Forty times a year we need the gear that drives a trolley along a fixed rack of module 4 and 20 degrees, whose pitch line lies 50 mm from the gearbox shaft's axis and whose teeth span 30 to 80 mm from the shaft's shoulder. The shaft is 30 mm in diameter and 75 mm long, with an 8 x 7 x 50 key standing 3 mm proud and an M10 thread in its end; its shoulder is 40 mm across and flush with the gearbox's face, which stands still; gear and gearbox are lowered together through a 130 mm hole in a deck that reaches 25 mm below the shoulder. Torque is 88 N m, with peaks of 160 N m in both directions, the rack may lie 0.3 mm too near, and it all runs open and greased in a dusty hall.

A pitch radius of 50 mm at module 4 gives 25 teeth. The tip diameter is 108 mm, which passes the 130 mm hole. The teeth are 45 mm wide and lie 32 to 77 mm from the shoulder, inside the rack's width and 7 mm below the deck.

At the peak, 160 N m / 0.05 m = 3.2 kN acts on a tooth. Bending stress is 3,200 / (45 x 4 x 0.34) = 52 MPa, so wear decides the material: C45, hobbed, with induction-hardened teeth. Each tooth is 0.4 mm thin, which lets the rack come 0.4 / (2 tan 20°) = 0.55 mm nearer before the gear binds.

A 55 mm hub reaches up to the shoulder. With a plain end it would rub on the gearbox's face, from the 40 mm shoulder out to 55 mm. The hub's top 2 mm are therefore turned down to 39 mm, so that it touches the shoulder alone. The whole gear is 77 mm long, 2 mm more than the shaft, so an end washer clamps the gear and not the shaft. The bore is ground after hardening, and the keyway is broached right through.

The model, in CadQuery:

```python
"""Pinion. z = 0 is its upper end, at the shaft's shoulder, and z runs down the shaft."""

import math
import cadquery as cq

EDGE = 1
MODULE, PINION_TEETH, PRESSURE_ANGLE, BACKLASH = 4, 25, 20, 0.4  # the rack may come 0.55 nearer before the gear binds; it may lie 0.3 too near
PINION_R = MODULE * PINION_TEETH / 2
PINION_W, PINION_L, PINION_HUB = 45, 77, 55
PINION_NECK_D, PINION_NECK_L = 39, 2  # touches the 40 mm shoulder alone, and keeps the hub off the gearbox's face


class Shaft:
    """A gearbox's output shaft, with its DIN 6885 key."""

    def __init__(self, d, key, seat):
        self.d = d
        self.key = key  # width, height, length
        self.seat = seat  # depth of the keyway in the shaft

    @property
    def keyway_top(self):
        return self.d / 2 - self.seat + self.key[1] + 0.3


TRAVEL_SHAFT = Shaft(30, (8, 7, 50), 4)


def keyed_bore(shaft, length):
    """A hub's bore and keyway, from z = 0 up, to be cut from the hub."""
    r = shaft.d / 2
    bore = (
        cq.Workplane("XZ")
        .polyline([(0, 0), (r + EDGE, 0), (r, EDGE), (r, length - EDGE), (r + EDGE, length), (0, length)])
        .close()
        .revolve(360, (0, 0, 0), (0, 1, 0))
    )
    keyway = cq.Workplane("XY").box(shaft.keyway_top, shaft.key[0], length, centered=(False, True, False))
    return bore.union(keyway)


def polar(radius, degrees):
    return radius * math.cos(math.radians(degrees)), radius * math.sin(math.radians(degrees))


RACK_PITCH = math.pi * MODULE


def pinion_tooth():
    """One involute tooth about the x axis."""
    base, root, tip = PINION_R * math.cos(math.radians(PRESSURE_ANGLE)), PINION_R - 1.25 * MODULE, PINION_R + MODULE

    def involute(radius):
        angle = math.acos(base / radius)
        return math.degrees(math.tan(angle) - angle)

    half = math.degrees((RACK_PITCH / 2 - BACKLASH) / 2 / PINION_R) + involute(PINION_R)
    flank = [polar(radius, half - involute(radius)) for radius in (base + (tip - base) * (k / 6) ** 2 for k in range(7))]
    return (
        cq.Workplane("XY")
        .moveTo(root - 1, 0)
        .lineTo(*polar(root - 1, half + 1.5))
        .lineTo(*polar(root, half + 1.5))
        .radiusArc(flank[0], -0.6 * MODULE)  # root fillet
        .spline(flank[1:], includeCurrent=True)
        .radiusArc((tip, 0), tip)
        .mirrorX()
        .extrude(PINION_W)
    )


tooth = pinion_tooth().val()
teeth = (
    cq.Workplane("XY", origin=(0, 0, PINION_L - PINION_W))
    .polarArray(0, 0, 360, PINION_TEETH)
    .eachpoint(lambda loc: tooth.moved(loc))
)
pinion = (
    cq.Workplane("XY")
    .circle(PINION_NECK_D / 2)
    .extrude(PINION_NECK_L)
    .faces(">Z")
    .workplane()
    .circle(PINION_HUB / 2)
    .extrude(PINION_L - PINION_W - PINION_NECK_L)
    .faces(">Z")
    .workplane()
    .circle(PINION_R - 1.25 * MODULE)
    .extrude(PINION_W)
    .union(teeth)
    .cut(keyed_bore(TRAVEL_SHAFT, PINION_L))
)

result = pinion
```
